Design the body of a guided air cylinder with a 40 mm stroke, 6,000 a year. Its piston runs 13 mm above the mounting face in a 12 mm bore, with the seal sweeping from 9.8 to 52.2 mm from the rear face; two 8 mm guide rods run 20.5 mm to either side in 11 x 20 mm bushes, flush with the front, and covers held by 13 mm internal retaining rings close both ends. A pressed-in 2.38 mm ball is to shut the air drilling that opens at the rear face. It must offer M5 air ports above and on the left, grooves for 4 mm round switches, four fixings on 23 x 40 mm (M4 from above, M5 from below), M4 T-slots 37 mm apart below, four M4 threads on 50 x 18 mm at the rear, and 3 mm pin locations 23 mm apart below and at the rear. Air reaches 1.0 MPa, each cover passes on 750 N at the end of stroke, and the rear face may be bolted to a wall.

Three parallel bores, T-slots and switch grooves all run lengthwise, so at this volume the body is extruded in 6063-T6, then sawn, machined, honed and hard anodised. It measures 58 x 26 x 69 mm. The switch grooves leave 2.0 mm of wall at the rear cover seat: 1 x 6.5 / 2.0 = 3.3 MPa of hoop stress. In each 13.6 mm groove the split ring bears on about 11 mm², so the blow gives 750 / 11 = 68 MPa.

Air from the side ports crosses above the left guide in 2 mm drillings that dip by 10°, with 0.9 mm of wall. The front one opens into an undercut that spares the seal at assembly. The rear side port stands 16 mm forward to clear a tapped corner hole, so a slanted link carries its air back to 6.8 mm from the rear face, outside the seal's sweep. The rear top port feeds the same link through a 1.9 mm gallery drilled from the rear face; the ball, pressed into a 2.3 mm seat, shuts its mouth and lies 0.1 mm below that face. Two notches, 1.2 mm deep, let the guide bores breathe against a wall. The port drillings stop at 6.7 mm, which leaves about 0.7 mm over the left bush.

The model, in build123d:

```python
"""Body."""

from math import cos, radians, sin, tan
from build123d import *

BORE, STROKE = 12, 40
BODY_W, BODY_H, BODY_L = 58, 26, 29 + STROKE
AXIS_Z = BODY_H / 2
GUIDE_X = 20.5
EDGE = 0.3  # lead-in at bores and shaft ends
DRILL_POINT = 140
PITCH = {3: 0.5, 4: 0.7, 5: 0.8}  # ISO metric coarse
THREAD_SINK = 0.2  # countersink beyond a thread's major radius
CORNER_R, STEP_R = 0.4, 0.2
WALL_LEAN = 15
MIDDLE_DROP = 1.2  # the switch lands lie below the mounting faces
BOTTOM_RECESS_W = 16
CHANNEL_DEPTH, CHANNEL_INNER_X = 4, 10.7
CHANNEL_LEFT_X, CHANNEL_RIGHT_X = -12.8, 21.8
VEE_XS, VEE_DEPTH = (-27.2, -24.2, -23.1), 1.3
RELIEF_XS, RELIEF_H = (24.2, 25.4), 0.4
FLANK_R, FLANK_MOUTH, FLANK_DEPTH, FLANK_LEAN = 8, 14, 5, 20
PORT_WALL_ZS = (15, 16.2)  # the left flank runs out into the wall of the side ports
GROOVE_D, GROOVE_MOUTH, GROOVE_PITCH, GROOVE_DEPTH = 4.2, 3.4, 8, 3.2  # for 4 mm round auto switches (D-M9, D-A9)
TEE_X, TEE_NECK, TEE_W, TEE_H, TEE_LIP, TEE_DEPTH = 18.5, 4.4, 7.4, 3.7, 2, 6.2  # T-slots for M4 bolts
TEE_ROOF_R = 7
SEAT_D, SEAT_DEPTH, SEAT_LEAN = 13, 5.4, 30  # cover seats
RING_GROOVE_D, RING_GROOVE_W, RING_MARGIN = 13.6, 1.15, 1.5  # groove to JIS B 2804 for a 13 bore
UNDERCUT_D, UNDERCUT_L = 12.5, 2.2  # takes the piston seal past the front passage's edge without touching it
GUIDE_BORE = 10.8
BUSH_SEAT_D = 11
BUSH_L = 20
VENT_D, VENT_DEPTH = 4, 1.2  # the guide bores breathe through these when the rear face is bolted to a wall
FIX_X, FIX_FRONT, FIX_PITCH = 11.5, 5, 40
FIX_D, FIX_CBORE_D, FIX_CBORE_DEPTH = 4.3, 8, 4.5  # for ISO 4762 M4 from above
FIX_THREAD, FIX_THREAD_DEPTH = 5, 10  # M5 from below
REAR_PATTERN, REAR_THREAD, REAR_THREAD_DEPTH, REAR_DRILL_DEPTH = (50, 18), 4, 10, 11.5  # depths
DOWEL_D, DOWEL_DEPTH, DOWEL_PILOT, DOWEL_DRILL_DEPTH = 3, 6, 2.8, 6.7  # H7 for ISO 2338 pins
DOWEL_SINK = 0.15
DOWEL_SLOT_L = 3.5  # in the bottom face, as deep as the hole beside it
PORT_THREAD, PORT_THREAD_DEPTH, PORT_DRILL_DEPTH = 5, 5.5, 6.7  # 4 of full thread and a bottoming tap's lead
PORT_X, PORT_Z = -18, AXIS_Z + 8
FRONT_PORT_Y, REAR_TOP_PORT_Y, REAR_SIDE_PORT_Y = BODY_L - 10, 7, 16
PASSAGE_D, PASSAGE_DIP = 2, 10
PASSAGE_START = 6  # a cross drilling meets its side port's axis at this depth, so that the drill clears the thread
FRONT_CROSS_L, REAR_CROSS_L, PASSAGE_OVERRUN = 20.5, 11, 0.5
LINK_SPOT_D, LINK_SPOT_DEPTH = 2.5, 1.8  # spot face in the cylinder's wall, on which the rear link's drill starts
REAR_PASSAGE_Y = 6.8  # where it opens into the cylinder, between the head gasket and the piston seal's travel
GALLERY_D, GALLERY_DEPTH, GALLERY_SINK_D = 1.9, REAR_SIDE_PORT_Y + 1.5, 3
BALL_SEAT_D, BALL_SEAT_DEPTH = 2.3, 2.1  # reamed H7
SEAT_CONE_L = (SEAT_D - BORE) / 2 / tan(radians(SEAT_LEAN))
RING_RAMP_L = (RING_GROOVE_D - SEAT_D) / 2 / tan(radians(SEAT_LEAN))
UNDERCUT_RAMP_L = (UNDERCUT_D - BORE) / 2 / tan(radians(SEAT_LEAN))
FIX_MID_Y = BODY_L - FIX_FRONT - FIX_PITCH / 2
TOP_PORT_YS, SIDE_PORT_YS = (REAR_TOP_PORT_Y, FRONT_PORT_Y), (REAR_SIDE_PORT_Y, FRONT_PORT_Y)
UP = (Align.CENTER, Align.CENTER, Align.MIN)
DOWN = (Align.CENTER, Align.CENTER, Align.MAX)
STANDING = (Align.CENTER, Align.MIN)
CORNER = (Align.MIN, Align.MIN)


def point_length(d):
    """Length of a drill's point."""
    return d / 2 / tan(radians(DRILL_POINT / 2))


def drilled(d, depth):
    """A blind hole at the current locations that ends in the drill's point."""
    Cylinder(d / 2, depth, align=DOWN, mode=Mode.SUBTRACT)
    with Locations((0, 0, -depth)):
        Cone(0, d / 2, point_length(d), align=DOWN, mode=Mode.SUBTRACT)


def sunk(d, depth, lead_in):
    """A flat-bottomed hole with a chamfered mouth at the current locations."""
    Cylinder(d / 2, depth, align=DOWN, mode=Mode.SUBTRACT)
    Cone(d / 2, d / 2 + lead_in, lead_in, align=DOWN, mode=Mode.SUBTRACT)


def tapped(thread, depth, drill_depth):
    """A blind tapped hole at the current locations."""
    sunk(thread, depth, THREAD_SINK)
    drilled(thread - PITCH[thread], drill_depth)


def passages():
    """The three slanted air drillings, as start, direction and depth."""
    # Two parallel cross drillings lead from the side ports over the guide bore. The front one passes through
    # its top port into the cylinder; the rear one passes through the gallery and ends blind
    rear_start, front_start = (Vector(-BODY_W / 2 + PASSAGE_START, y, PORT_Z) for y in SIDE_PORT_YS)
    across = Vector(cos(radians(PASSAGE_DIP)), 0, -sin(radians(PASSAGE_DIP)))
    # A short link, from a spot face inside the cylinder's rear mouth, meets that blind end
    junction = rear_start + across * REAR_CROSS_L
    opening = Vector(0, REAR_PASSAGE_Y, AXIS_Z) + Vector(junction.X, 0, junction.Z - AXIS_Z).normalized() * BORE / 2
    link_way = (junction - opening).normalized()
    link_start = opening + link_way * LINK_SPOT_DEPTH
    return [(front_start, across, FRONT_CROSS_L), (rear_start, across, REAR_CROSS_L + PASSAGE_OVERRUN),
            (link_start, link_way, (junction - link_start).length + PASSAGE_OVERRUN)]


def body_profile(bore, guide_bore):
    """The extrusion's section as seen from the rear, with bores of those sizes."""
    side, lean = BODY_W / 2, tan(radians(WALL_LEAN))
    floor, land = BODY_H - CHANNEL_DEPTH, BODY_H - MIDDLE_DROP
    land_x = CHANNEL_INNER_X - (land - floor) * lean

    with BuildSketch() as flanks:
        with Locations((side, AXIS_Z)):
            Trapezoid(FLANK_MOUTH, FLANK_DEPTH, 90 - FLANK_LEAN, rotation=90, align=STANDING)
        with Locations((GUIDE_X, AXIS_Z)):
            Circle(FLANK_R, mode=Mode.SUBTRACT)
        mirror(about=Plane.YZ)
        crest = -GUIDE_X - FLANK_R
        Polygon((-GUIDE_X, AXIS_Z), (-GUIDE_X, BODY_H), (-side, BODY_H), (-side, PORT_WALL_ZS[1]),
                (crest, PORT_WALL_ZS[0]), (crest, AXIS_Z), align=None, mode=Mode.SUBTRACT)

    with BuildSketch() as underside:
        with Locations((TEE_X - TEE_W / 2, TEE_LIP)):
            Rectangle(TEE_NECK, AXIS_Z - TEE_LIP, align=CORNER)
        with Locations((GUIDE_X, AXIS_Z)):
            Circle(TEE_ROOF_R, mode=Mode.SUBTRACT)
        with Locations((TEE_X, TEE_LIP)):
            Rectangle(TEE_W, TEE_H, align=STANDING)
        with Locations((TEE_X, 0)):
            Rectangle(TEE_NECK, TEE_DEPTH, align=STANDING)
        Polygon((RELIEF_XS[0], 0), (side, 0), (side, RELIEF_H), (RELIEF_XS[1], RELIEF_H), align=None)
        mirror(about=Plane.YZ)
        Trapezoid(BOTTOM_RECESS_W + 2 * MIDDLE_DROP * lean, MIDDLE_DROP, 90 - WALL_LEAN, align=STANDING)

    with BuildSketch() as profile:
        Rectangle(BODY_W, BODY_H, align=STANDING)
        add(flanks.sketch, mode=Mode.SUBTRACT)
        add(underside.sketch, mode=Mode.SUBTRACT)
        # Top: the vee, then the narrow channel, the switch land and the wide channel
        Polygon(*zip(VEE_XS, (BODY_H, BODY_H - VEE_DEPTH, BODY_H)), align=None, mode=Mode.SUBTRACT)
        Polygon((CHANNEL_LEFT_X - CHANNEL_DEPTH * lean, BODY_H), (CHANNEL_LEFT_X, floor), (-CHANNEL_INNER_X, floor),
                (-land_x, land), (land_x, land), (CHANNEL_INNER_X, floor), (CHANNEL_RIGHT_X, floor),
                (CHANNEL_RIGHT_X + CHANNEL_DEPTH * lean, BODY_H), align=None, mode=Mode.SUBTRACT)
        # Switch grooves
        with Locations((0, AXIS_Z)):
            with GridLocations(GROOVE_PITCH, BODY_H - 2 * GROOVE_DEPTH, 2, 2):
                Circle(GROOVE_D / 2, mode=Mode.SUBTRACT)
            with GridLocations(GROOVE_PITCH, BODY_H - GROOVE_DEPTH, 2, 2):
                Rectangle(GROOVE_MOUTH, GROOVE_DEPTH, mode=Mode.SUBTRACT)
        # Die radii: small at the step in each T-slot's roof
        step = Vector(TEE_X + TEE_NECK / 2, TEE_DEPTH)
        fillet([v for v in profile.vertices() if (Vector(abs(v.X), v.Y) - step).length < 1], STEP_R)
        fillet(sharp_corners(profile.face()), CORNER_R)
        with Locations((0, AXIS_Z)):
            Circle(bore / 2, mode=Mode.SUBTRACT)
            with GridLocations(2 * GUIDE_X, 0, 2, 1):
                Circle(guide_bore / 2, mode=Mode.SUBTRACT)
    return profile.sketch


def sharp_corners(outline):
    """The vertices of a face at which its edges aren't tangent."""
    ends = [(edge @ t, edge % t) for edge in outline.edges() for t in (0, 1)]
    corners = []
    for corner in outline.vertices():
        first, second = (way for at, way in ends if (at - Vector(corner)).length < 1e-4)
        if first.cross(second).length > 0.1:
            corners.append(corner)
    return corners


rear = Plane((0, 0, AXIS_Z), x_dir=(1, 0, 0), z_dir=(0, -1, 0))
front = Plane((0, BODY_L, AXIS_Z), x_dir=(1, 0, 0), z_dir=(0, 1, 0))
bottom = Plane((0, FIX_MID_Y, 0), x_dir=(1, 0, 0), z_dir=(0, 0, -1))
left = Plane((-BODY_W / 2, 0, PORT_Z), x_dir=(0, 1, 0), z_dir=(-1, 0, 0))
profile = Plane.XZ * body_profile(BORE, GUIDE_BORE)
with BuildPart() as body:
    extrude(profile, amount=BODY_L, dir=(0, 1, 0))
    # Cover seat, cone and ring groove at each end of the cylinder
    with Locations(rear, front):
        sunk(SEAT_D, SEAT_DEPTH, EDGE)
        with Locations((0, 0, -SEAT_DEPTH)):
            Cone(BORE / 2, SEAT_D / 2, SEAT_CONE_L, align=DOWN, mode=Mode.SUBTRACT)
        with Locations((0, 0, -RING_MARGIN)):
            Cylinder(RING_GROOVE_D / 2, RING_GROOVE_W, align=DOWN, mode=Mode.SUBTRACT)
    # The rear groove's unloaded flank is a ramp, which leads the head gasket into its seat
    with Locations(rear.offset(-RING_MARGIN - RING_GROOVE_W)):
        Cone(SEAT_D / 2, RING_GROOVE_D / 2, RING_RAMP_L, align=DOWN, mode=Mode.SUBTRACT)
    # Ramped undercut, into which the front passage opens
    with BuildSketch(Plane.XY.offset(AXIS_Z)), Locations((-BORE / 2, FRONT_PORT_Y)):
        Trapezoid(UNDERCUT_L + 2 * UNDERCUT_RAMP_L, (UNDERCUT_D - BORE) / 2, SEAT_LEAN, rotation=90, align=STANDING)
    revolve(axis=Axis(front.origin, front.z_dir), mode=Mode.SUBTRACT)
    # Bush seats
    with Locations(front), GridLocations(2 * GUIDE_X, 0, 2, 1):
        sunk(BUSH_SEAT_D, BUSH_L, EDGE)
    # Rear face: guide bore mouths, vents, fixing and locating holes, air gallery
    with Locations(rear):
        with GridLocations(2 * GUIDE_X, 0, 2, 1):
            Cone(GUIDE_BORE / 2, GUIDE_BORE / 2 + EDGE, EDGE, align=DOWN, mode=Mode.SUBTRACT)
        for way in (-1, 1):
            with Locations((way * GUIDE_X, 0, VENT_D / 2 - VENT_DEPTH)):
                Cylinder(VENT_D / 2, BODY_W / 2 - GUIDE_X, rotation=(0, way * 90, 0), align=UP, mode=Mode.SUBTRACT)
        with GridLocations(*REAR_PATTERN, 2, 2):
            tapped(REAR_THREAD, REAR_THREAD_DEPTH, REAR_DRILL_DEPTH)
        with Locations((PORT_X, PORT_Z - AXIS_Z)):
            drilled(GALLERY_D, GALLERY_DEPTH)
            Cylinder(BALL_SEAT_D / 2, BALL_SEAT_DEPTH, align=DOWN, mode=Mode.SUBTRACT)
            Cone(0, GALLERY_SINK_D / 2, GALLERY_SINK_D / 2, align=DOWN, mode=Mode.SUBTRACT)
    with Locations(rear, bottom), GridLocations(2 * FIX_X, 0, 2, 1):
        sunk(DOWEL_D, DOWEL_DEPTH, DOWEL_SINK)
        drilled(DOWEL_PILOT, DOWEL_DRILL_DEPTH)
    # Through fixing holes: counterbored from above, tapped from below
    with Locations((0, FIX_MID_Y, BODY_H - FIX_CBORE_DEPTH)), GridLocations(2 * FIX_X, FIX_PITCH, 2, 2):
        Cylinder(FIX_CBORE_D / 2, FIX_CBORE_DEPTH, align=UP, mode=Mode.SUBTRACT)
        sunk(FIX_D, BODY_H, EDGE)
    with Locations(bottom), GridLocations(2 * FIX_X, FIX_PITCH, 2, 2):
        sunk(FIX_THREAD, FIX_THREAD_DEPTH, THREAD_SINK)
    with BuildSketch(bottom), Locations((-FIX_X, 0)):
        SlotOverall(DOWEL_SLOT_L, DOWEL_D)
    extrude(amount=-DOWEL_DEPTH, mode=Mode.SUBTRACT)
    # Ports and passages; the top ports have flat floors, which leave a wall over the guide bore
    with Locations([(PORT_X, y, BODY_H) for y in TOP_PORT_YS]):
        sunk(PORT_THREAD, PORT_THREAD_DEPTH, THREAD_SINK)
        Cylinder((PORT_THREAD - PITCH[PORT_THREAD]) / 2, PORT_DRILL_DEPTH, align=DOWN, mode=Mode.SUBTRACT)
    with Locations(left), Locations([(y, 0) for y in SIDE_PORT_YS]):
        tapped(PORT_THREAD, PORT_THREAD_DEPTH, PORT_DRILL_DEPTH)
    for start, way, depth in passages():
        with Locations(Plane(start, z_dir=-way)):
            drilled(PASSAGE_D, depth)
    link_start, link_way, _ = passages()[-1]
    with Locations(Plane(link_start, z_dir=-link_way)):
        Cylinder(LINK_SPOT_D / 2, BORE / 2, align=UP, mode=Mode.SUBTRACT)

result = body.part
```
